- Base of a refrigerated benchtop centrifuge, up to 125 kg; 3,000 a year. Spills and leaked propane must drain.
- Datum: bench; x right, y back; spindle at (68, 18); angles from x.
- M8 feet, 15 mm high: (±325, −215), (±325, 255).
- Walls: outer faces y −268.5 and 295; M5 at x 0/±328. Side skins: outer faces x ±356.6; M5 at y −212/238. Height 33.
- Plinth ahead: M5 at x ±260, height 29.
- Round the spindle: guard, M10 pairs 36 apart, radius 280, 48/125/228/312°; dampers, M8, radius 82, 90/210/330°; posts, M10, radius 87, 5/125/245°.
- M6: compressor, 100 × 130 about (−235, 195); condenser (−327, 50/−160); gas springs (±335, 85.6); earth (320, 215).
- Fan, air from below: M4, 71.5 square, (218, 18). Expansion valve above (−222, −52).
- Rear network socket: body 16 × 20, x −275, height 65; M3 32 apart vertically.

The tray carries up to 125 kg on four feet, about 307 N each (125 × 9.81 / 4). It is laser-cut and bent from 3 mm S355 steel, then powder coated.

All four edges turn up 28 mm. These rims stiffen the floor, which spans 650 mm between the feet, and give the walls and side skins an upright face to screw to. The rims leave a 6 mm square open at each corner, which relieves the bends and lets water out.

Two fields of seven 60 × 7 mm slots pass through the floor. One feeds the motor fan. The other lies under the expansion valve, for drips and for leaked propane, which is heavier than air and sinks. The webs between slots are 3 mm, as wide as the sheet is thick.

The network socket's screws sit at heights of 49 and 81 mm, but the rim ends at 43 mm. A 28 mm wide tab therefore rises from the rear rim to 89 mm.

The model, in CadQuery:

```python
"""Tray."""

from math import cos, radians, sin, sqrt
import cadquery as cq

WIDTH = 720
REAR = 295
FOOT_H = 15
RIM_Z = 43
TRAY_T = 3
WALL_T = 2.5
FLOOR_Z = FOOT_H + TRAY_T
WALL_Y = -266  # inner face of the front wall
SEAM_Y = WALL_Y - WALL_T
RIM_SCREW_Z, RIM_SCREW_X, RIM_SCREW_Y = 33, (-328, 0, 328), (-212, 238)
FEET = [(x, y) for x in (-325, 325) for y in (-215, 255)]
VENT_W = 7
NETWORK_AT = (-275, 65)
NETWORK_SCREWS = 32
NETWORK_TAB = (28, 48)
M4 = 4.5
M5 = 5.5
M6 = 6.6
M8 = 9
M10 = 11
CLINCH = {3: 4.2, 4: 5.4, 5: 6.4}  # holes for self-clinching nuts
PLINTH_BOSSES = [(x, (FOOT_H + RIM_Z) / 2) for x in (-260, 260)]
AXIS_X, AXIS_Y = 68, 18
GUARD_FOOT_R = 280
GUARD_SCREW_PITCH = 36
GUARD_FOOT_ANGLES = (48, 125, 228, 312)
RISER_Y = -70
COMPRESSOR_AT = (-235, 195)
COMPRESSOR_FEET = (100, 130)
CONDENSER_AT = (-327, -55)
PORT_Y = 105
VALVE_AT = (-222, AXIS_Y + RISER_Y)  # over slots in the tray
DAMPER_R = 82
CATCH_R = 87
MOTOR_FAN_X = 150
MOTOR_FAN_PITCH = 71.5
LID_OPEN = 70
LID_Z = 313
LEAF_T = 3
KNUCKLE_D = 10
HINGE_Z = 311
HINGE_Y = REAR - WALL_T - LEAF_T - KNUCKLE_D / 2
STRUT_X = 335
STRUT_L = 365
CLEVIS_L = 24
STRUT_TOP_Y = 210
EARTH_AT = (320, 215)
SIDES = (-1, 1)


def around_axis(x, y, angle):
    """The point (x, y) turned by angle about the chamber's axis."""
    a = radians(angle)
    return (AXIS_X + x * cos(a) - y * sin(a), AXIS_Y + x * sin(a) + y * cos(a))


def grid(at, dx, dy):
    """The four corners of a dx by dy rectangle centred on at."""
    return [(at[0] + i * dx / 2, at[1] + j * dy / 2) for i in SIDES for j in SIDES]


# the struts' feet, from their tops on the open lid
lid_angle = radians(LID_OPEN)
arm_y, arm_z = STRUT_TOP_Y - HINGE_Y, LID_Z - CLEVIS_L - HINGE_Z
strut_top_y = HINGE_Y + arm_y * cos(lid_angle) + arm_z * sin(lid_angle)
strut_top_z = HINGE_Z - arm_y * sin(lid_angle) + arm_z * cos(lid_angle)
STRUT_RISE = strut_top_z - FLOOR_Z - CLEVIS_L
STRUT_FEET = [(s * STRUT_X, strut_top_y - sqrt(STRUT_L**2 - STRUT_RISE**2)) for s in SIDES]

DAMPER_SCREWS = [around_axis(DAMPER_R, 0, 90 + 120 * k) for k in range(3)]
POST_SCREWS = [around_axis(CATCH_R, 0, 5 + 120 * k) for k in range(3)]
GUARD_SCREWS = [around_axis(GUARD_FOOT_R, s * GUARD_SCREW_PITCH / 2, a) for a in GUARD_FOOT_ANGLES for s in SIDES]
FAN_SCREWS = grid((AXIS_X + MOTOR_FAN_X, AXIS_Y), MOTOR_FAN_PITCH, MOTOR_FAN_PITCH)
CONDENSER_SCREWS = [(CONDENSER_AT[0], CONDENSER_AT[1] + s * PORT_Y) for s in SIDES]
FLOOR_SCREWS = STRUT_FEET + grid(COMPRESSOR_AT, *COMPRESSOR_FEET) + CONDENSER_SCREWS


def flange(corner, out, width, height, t):
    """A square bend of inside radius t with its leg; corner is the middle of the outer corner line."""
    out = cq.Vector(*out)
    k = t * cos(radians(45))
    return (
        cq.Workplane(cq.Plane(origin=corner, xDir=out, normal=out.cross(cq.Vector(0, 0, 1))))
        .moveTo(-2 * t, 0)
        .threePointArc((-2 * t + 2 * k, 2 * t - 2 * k), (0, 2 * t))
        .lineTo(0, height)
        .lineTo(-t, height)
        .lineTo(-t, 2 * t)
        .threePointArc((-2 * t + k, 2 * t - k), (-2 * t, t))
        .close()
        .extrude(width / 2, both=True)
    )


y0, y1, height = SEAM_Y - TRAY_T, REAR + TRAY_T, RIM_Z - FOOT_H
half = WIDTH / 2 - 2 * TRAY_T
depth = y1 - y0 - 4 * TRAY_T
mid_y = (y0 + y1) / 2

tray = cq.Workplane("XY", origin=(0, mid_y, FOOT_H)).rect(2 * half, depth).extrude(TRAY_T)
for s, y in zip(SIDES, (y0, y1)):
    tray = tray.union(flange((s * WIDTH / 2, mid_y, FOOT_H), (s, 0, 0), depth, height, TRAY_T))
    tray = tray.union(flange((0, y, FOOT_H), (0, s, 0), 2 * half, height, TRAY_T))

# network socket tab
network = cq.Workplane("XZ", origin=(NETWORK_AT[0], y1, NETWORK_AT[1]))
tab = network.rect(*NETWORK_TAB).extrude(TRAY_T).edges("|Y and >Z").fillet(3)
window = network.rect(17, 21).extrude(TRAY_T).edges("|Y").fillet(1)
sockets = network.pushPoints([(0, s * NETWORK_SCREWS / 2) for s in SIDES]).circle(CLINCH[3] / 2).extrude(TRAY_T)
tray = tray.union(tab.cut(window)).cut(sockets)

# rim screws, through opposite walls
tray = tray.cut(
    cq.Workplane("XZ").pushPoints([(x, RIM_SCREW_Z) for x in RIM_SCREW_X]).circle(M5 / 2).extrude(WIDTH, both=True)
)
tray = tray.cut(
    cq.Workplane("YZ").pushPoints([(y, RIM_SCREW_Z) for y in RIM_SCREW_Y]).circle(M5 / 2).extrude(WIDTH, both=True)
)
tray = tray.cut(
    cq.Workplane("XZ", origin=(0, WALL_Y, 0)).pushPoints(PLINTH_BOSSES).circle(M6 / 2).extrude(2 * TRAY_T)
)

# floor holes
floor = cq.Workplane("XY", origin=(0, 0, FOOT_H))
for d, screws in (
    (M4, FAN_SCREWS),
    (M6, FLOOR_SCREWS + [EARTH_AT]),
    (M8, DAMPER_SCREWS + FEET),
    (M10, GUARD_SCREWS + POST_SCREWS),
):
    tray = tray.cut(floor.pushPoints(screws).circle(d / 2).extrude(TRAY_T))

# the motor's cooling air comes in, and water or leaked gas leaves the cooling bay
vents = [
    (x, y + k * (VENT_W + TRAY_T))
    for x, y in ((AXIS_X + MOTOR_FAN_X, AXIS_Y), (VALVE_AT[0] - 10, VALVE_AT[1]))
    for k in range(-3, 4)
]
tray = tray.cut(floor.pushPoints(vents).slot2D(60, VENT_W).extrude(TRAY_T))

result = tray
```
